Two equal frames, left and right, make the undercarriage of a spraying drone that weighs 37.5 kg with a full tank. They must take a landing at 0.5 m/s on rough ground. 600 a year.

Datum: the craft's centre on the floor, y fore and aft.

- The hub plate's underside is 501 mm up. Under it, at y = ±165, two cradles hold the frames' top ends with their axes at 488.5 mm.
- The left and right frames meet there at x = 0, over a solid bar 14.29 mm in diameter and 140 long. It has M5 threads at x = ±50, and the screws come from above.
- The tank between the frames reaches x = ±185 at its flanges.
- The battery, 190 mm wide, slides in from behind at heights from 351 to 417 mm, and must pass between the legs.

Mud and fertiliser get on everything down here.

One continuous tube can be front leg, skid and rear leg together, with no joint near the ground. I bend it from 6061-T4, 17.46 mm outside with a 1.5 mm wall, and have it aged to T6 afterwards. Its 14.46 mm bore slides over the joining bar with 0.17 mm to spare, so the bar stiffens the top run, where bending is greatest.

From the cradle the tube runs level to x = 118, slopes out and down to x = 222, y = ±230 at a height of 305, then drops upright to the skid. The skids stand 444 mm apart, and their inner sides clear the tank's flanges by 28 mm. Where the battery passes, the legs are still about 148 mm from the middle, against its 95.

All six bends have a 50 mm radius, so one bending tool makes them. They stretch the outer wall by 8.73 / 50 = 17%. T6 breaks at about 12% and could crack there, T4 at about 22%, so the ageing comes after the bending. The 5.5 mm screw holes go through the upper wall only, and the lower wall stays whole.

I estimate that it yields from a landing at about 0.75 m/s, which a drop test must confirm.

CAD program (FreeCAD, mm):

```python
"""Leg frame."""

import math
import FreeCAD as App
import Part
from FreeCAD import Vector

CLEAR = {3: 3.4, 4: 4.5, 5: 5.5, 6: 6.6}  # clearance holes, ISO 273 medium
LEG_D, LEG_WALL, LEG_BEND = 17.462, 1.5, 50  # 11/16 inch tube
LEG_TOP, LEG_KNEE = (118, 165, 488.5), (222, 230, 305)
LEG_SCREW_X = 50


def bends(corners, radius):
    """The straights and arcs of a rounded polyline, as one wire."""
    p = [Vector(*c) for c in corners]
    way = [(b - a).normalize() for a, b in zip(p, p[1:])]
    edges = []
    start = p[0]
    for corner, a, b in zip(p[1:], way, way[1:]):
        half = a.getAngle(b) / 2
        back = radius * math.tan(half)
        inward = (b - a).normalize()
        arc_start, arc_end = corner - a * back, corner + b * back
        arc_mid = corner + inward * (radius / math.cos(half) - radius)
        edges.append(Part.LineSegment(start, arc_start).toShape())
        edges.append(Part.Arc(arc_start, arc_mid, arc_end).toShape())
        start = arc_end
    edges.append(Part.LineSegment(start, p[-1]).toShape())
    return Part.Wire(edges)


def bent_tube(corners, radius, d, bore):
    path = bends(corners, radius)
    start = Vector(*corners[0])
    way = Vector(*corners[1]) - start
    outer, inner = [
        path.makePipeShell([Part.Wire(Part.Circle(start, way, size / 2).toShape())], True, False)
        for size in (d, bore)
    ]
    return outer.cut(inner)


LEG_SCREWS = [(x, y) for y in (-LEG_TOP[1], LEG_TOP[1]) for x in (-LEG_SCREW_X, LEG_SCREW_X)]


def leg_corners():
    """The right frame's centre line, from the middle of the front saddle round the skid to the middle of the rear one."""
    (tx, ty, tz), (kx, ky, kz) = LEG_TOP, LEG_KNEE
    half = [(0, -ty, tz), (tx, -ty, tz), (kx, -ky, kz), (kx, -ky, LEG_D / 2)]
    return half + [(x, -y, z) for x, y, z in reversed(half)]


frame = bent_tube(leg_corners(), LEG_BEND, LEG_D, LEG_D - 2 * LEG_WALL)
for x, y in LEG_SCREWS[1::2]:
    frame = frame.cut(Part.makeCylinder(CLEAR[5] / 2, LEG_D, Vector(x, y, LEG_TOP[2])))

result = frame
Part.show(result)
```
